The bottom half of a table-top air unit carries its heavy contents. Datum: middle of plan, z up from the table, front at −y; mm.

- Upper half: plan 143×122, corners R33, seam z23; 2.9 screws at (±50,±46), meeting at z38.
- Pump, 165 g: axis x40 z23; sleeved motor y0–38, seat Ø35.6; head to y−28; clamp screws (15.5/64.5,12).
- Battery: two Ø18.6 cells stacked, 68 long, x−56, underside z5.5; screws (−39,±6.5).
- Valves, 15 wide, 13 high, axes z23: two at y−22/−6, x−25 to 7.5, screws (−14,−37/9); one at y−46.5, x19.7–40.7.
- These screws' brackets: z14.
- Air socket: screws (±8.5,−53.3), z21.8.
- Circuit board: screws 2.2, (−36/14,22/53), z19.4; needs cooling air.
- Openings: front Ø5.2, x0 z23; rear 13.6×8, x−20 z22.6, and 9.2×9, x2 z23.
- Four feet, Ø10×3.
- Fall 0.5 m; 20,000 a year.

The many supports and the volume point to one ABS injection moulding. The wall is 2.4 mm with 1° of draft, and the bottom edge is rounded to 8 mm. Every rib and boss rises from the floor, so one core forms them all. The three openings break through the seam, which leaves about half of each here and needs no side core. A lip 1.1 mm thick and 2 mm high locates the upper half.

Ribs cradle pump, battery and valves. For the fall, ribs about 1 mm from the pump's ends stand out from the rear and front screw posts; the battery's end walls, 0.4 mm clear at their tops, are braced on the other two posts.

The case screws go up inside hollow posts and bear on a 2.4 mm roof at z 35.6, so short screws reach the high joint. Seven slots, 2 × 18 mm, let air in under the board. The feet sit in recesses 1 mm deep.

CAD program (CadQuery, mm):

```python
"""Lower shell."""

from math import radians, tan
import cadquery as cq

UNIT_W = 143
UNIT_D = 122
UNIT_R = 33
BOTTOM_Z, SEAM_Z, WALL, DRAFT = 2, 23, 2.4, 1
BOTTOM_R = 8
FLOOR_Z = BOTTOM_Z + WALL
LIP_W = 1.1
LIP_H = 2
PLAY = 0.25
AIR_HOLE_D = 5.2
REAR_PORTS = {"USB": (-20, 22.6, 13.6, 8, 2), "jack": (2, SEAM_Z, 9.2, 9, 4.4)}
FEET = [(x, y) for x in (-36, 36) for y in (-44, 44)]
FOOT_D, FOOT_H = 10, 3
VENTS = [(-26 + 5 * k, 36) for k in range(7)]
PILOT, CLEAR, BOSS_D = 2.3, 3.3, 6.2
SMALL_PILOT = 1.8
SMALL_BOSS_D = 4.8
CASE_SCREWS, WELL_Z = [(x, y) for x in (-50, 50) for y in (-46, 46)], 38
RIB, BRACKET_T, BRACKET_Z = 1.4, 2.4, 14
PCB_T = 1.6
POWER_Z = 21
POWER_SCREWS = [(-36, 22), (14, 22), (-36, 53), (14, 53)]
PUMP_X = 40
MOTOR_D = 32
MOTOR_L = 38
HEAD_L = 28
SLEEVE_Y = 2
SLEEVE_L = 32
SEAT_R = MOTOR_D / 2 + 1.8  # squeezes the sleeve's wall by 15 %
PUMP_STOP_Z, PUMP_PLAY = 30, 1  # the ribs that take the pump's ends in a fall, and stand clear while it runs
CLAMP_Y = 12
CLAMP_SCREWS = [(PUMP_X + x, CLAMP_Y) for x in (-24.5, 24.5)]
VALVE_Y = (-22, -6)
VALVE_W = 15
VALVE_H = 13
VALVE_TAIL = -25
RETAINER_AT = (-14, sum(VALVE_Y) / 2)
RETAINER_SCREWS = [(RETAINER_AT[0], RETAINER_AT[1] + y) for y in (-23, 23)]
PACK_X, PACK_Z, PACK_L, CELL_D = -56, 5.5, 68, 18.6  # two 18650 cells in a sleeve, on edge
PACK_SCREWS = [(-39, y) for y in (-6.5, 6.5)]
PACK_STOP_W, PACK_STOP_T, PACK_STOP_Z, PACK_PLAY = 14, 1.6, 32, 0.4  # the walls that take the pack's ends in a fall
SOCKET_Y = -58.3
CROSS_Y = 11.8
SOCKET_SCREWS = [(x, SOCKET_Y + 5) for x in (-8.5, 8.5)]
VENT_X, VENT_Y, VENT_L = 19.7, SOCKET_Y + CROSS_Y, 21  # the vent valve's nose, axis and length


def rounded(width, length, radius):
    """A rectangular face with rounded corners."""
    return cq.Sketch().rect(width, length).vertices().fillet(radius)


def level(z, x=0, y=0):
    return cq.Workplane("XY", origin=(x, y, z))


def posts(places, diameter, tip_z, root_z, draft=DRAFT):
    """Round bosses or core pins that widen from their tips to their roots."""
    spread = abs(root_z - tip_z) * tan(radians(draft))
    post = (
        cq.Workplane("XZ")
        .polyline([(0, tip_z), (diameter / 2, tip_z), (diameter / 2 + spread, root_z), (0, root_z)])
        .close()
        .revolve(360, (0, 0, 0), (0, 1, 0))
        .val()
    )
    return cq.Workplane("XY").pushPoints(places).eachpoint(lambda place: post.moved(place))


def pilot_holes(places, diameter, mouth_z, floor_z, draft=0.6):
    """For tapping screws: they have their diameter 2 mm inside the mouth."""
    return posts(places, diameter - 2 * (abs(mouth_z - floor_z) - 2) * tan(radians(draft)), floor_z, mouth_z, draft)


def rib(x, y, width, length, top, root=FLOOR_Z - 0.5, draft=0.6):
    """A wall that has its width and length at the top and widens to its root."""
    spread = 2 * (top - root) * tan(radians(draft))
    return level(root, x, y).rect(width + spread, length + spread).extrude(top - root, taper=draft)


def rod(x, z, diameter, y0, y1):
    """A cylinder along Y."""
    return cq.Workplane("XZ", origin=(x, y0, z)).circle(diameter / 2).extrude(y0 - y1)


def case_outline(rim):
    return rounded(UNIT_W - 2 * rim, UNIT_D - 2 * rim, UNIT_R - rim)


def seam_ports(reach=10):
    """The openings that the two shells leave in their seam: air in front, charging and sensing behind."""
    inside = UNIT_D / 2 - WALL - 1
    ports = rod(0, SEAM_Z, AIR_HOLE_D, -inside - reach, -inside)
    for x, z, width, height, radius in REAR_PORTS.values():
        ports = ports.union(
            cq.Workplane("XZ", origin=(x, inside, z)).placeSketch(rounded(width, height, radius)).extrude(-reach)
        )
    return ports


def lower_body(rim=0):
    return (
        level(SEAM_Z)
        .placeSketch(case_outline(rim))
        .extrude(-(SEAM_Z - BOTTOM_Z - rim), taper=DRAFT)
        .faces("<Z")
        .edges()
        .fillet(BOTTOM_R - rim)
    )


def cradles():
    """The ribs that the pump, the battery and the valves lie in."""
    ribs = rib(PUMP_X, SLEEVE_Y + 1.5, MOTOR_D, RIB, BRACKET_Z)
    ribs = ribs.union(rib(PUMP_X, SLEEVE_Y + SLEEVE_L - 6, MOTOR_D, RIB, BRACKET_Z))
    ribs = ribs.cut(rod(PUMP_X, SEAM_Z, 2 * SEAT_R, 0, MOTOR_L))
    for (x, y), stop in zip(CASE_SCREWS[2:], (-HEAD_L - PUMP_PLAY, MOTOR_L + PUMP_PLAY)):  # the pump's end stops stand out from two screw posts
        ribs = ribs.union(rib(x, (stop + y) / 2, RIB, abs(y - stop), PUMP_STOP_Z))
    for y in (-20, 20):
        ribs = ribs.union(rib(PACK_X, y, CELL_D, RIB, PACK_Z + 5))
    ribs = ribs.cut(rod(PACK_X, PACK_Z + CELL_D / 2, CELL_D, -PACK_L / 2, PACK_L / 2))
    for x, y in CASE_SCREWS[:2]:  # each end stop is braced on a screw post
        stop = (PACK_L / 2 + PACK_PLAY + PACK_STOP_T / 2) * y / abs(y)
        ribs = ribs.union(rib(PACK_X + 1, stop, PACK_STOP_W, PACK_STOP_T, PACK_STOP_Z))
        ribs = ribs.union(rib(x - 1, (stop + y) / 2, RIB, abs(y - stop), PACK_STOP_Z - 1))
    for x in (4, VENT_L - 4):
        ribs = ribs.union(rib(VENT_X + x, VENT_Y, RIB, VALVE_W + 4, SEAM_Z - VALVE_H / 2 + 3))
    ribs = ribs.cut(
        level(SEAM_Z - VALVE_H / 2, VENT_X + VENT_L / 2, VENT_Y).rect(VENT_L, VALVE_W + 2 * PLAY).extrude(3)
    )
    for x in (VALVE_TAIL + 4, -7):
        ribs = ribs.union(rib(x, RETAINER_AT[1], RIB, 2 * VALVE_W - 2, SEAM_Z - VALVE_H / 2))
    return ribs


fixings = [(CLAMP_SCREWS + RETAINER_SCREWS + PACK_SCREWS, BOSS_D, PILOT, BRACKET_Z), (SOCKET_SCREWS, BOSS_D, PILOT, SEAM_Z - BRACKET_T / 2),
           (POWER_SCREWS, SMALL_BOSS_D, SMALL_PILOT, POWER_Z - PCB_T)]
shell = (
    lower_body()
    .union(level(SEAM_Z).placeSketch(case_outline(WALL - LIP_W)).extrude(LIP_H))
    .cut(level(SEAM_Z).placeSketch(case_outline(WALL)).extrude(LIP_H))
    .cut(lower_body(WALL))
    .union(cradles())
)
for places, diameter, pilot, top in fixings:
    shell = shell.union(posts(places, diameter, top, FLOOR_Z - 0.5))
    shell = shell.cut(pilot_holes(places, pilot, top, FLOOR_Z + 0.6))
shell = (
    shell.union(posts(CASE_SCREWS, BOSS_D + 3.2, WELL_Z, FLOOR_Z - 0.5))
    .cut(posts(CASE_SCREWS, BOSS_D, WELL_Z - BRACKET_T, 0))
    .cut(posts(CASE_SCREWS, CLEAR, WELL_Z, WELL_Z - BRACKET_T, 0))
    .cut(posts(FEET, FOOT_D + 0.6, FOOT_H, 0))
    .cut(cq.Workplane("XY").pushPoints(VENTS).rect(2, 18).extrude(FLOOR_Z).edges("|Z").fillet(0.9))
    .cut(seam_ports())
)
for x, y, width in [(0, -1, AIR_HOLE_D), *[(x, 1, width) for x, _, width, *_ in REAR_PORTS.values()]]:
    shell = shell.cut(level(SEAM_Z, x, y * UNIT_D / 2).rect(width + 1, 3 * WALL).extrude(LIP_H))

result = shell
```
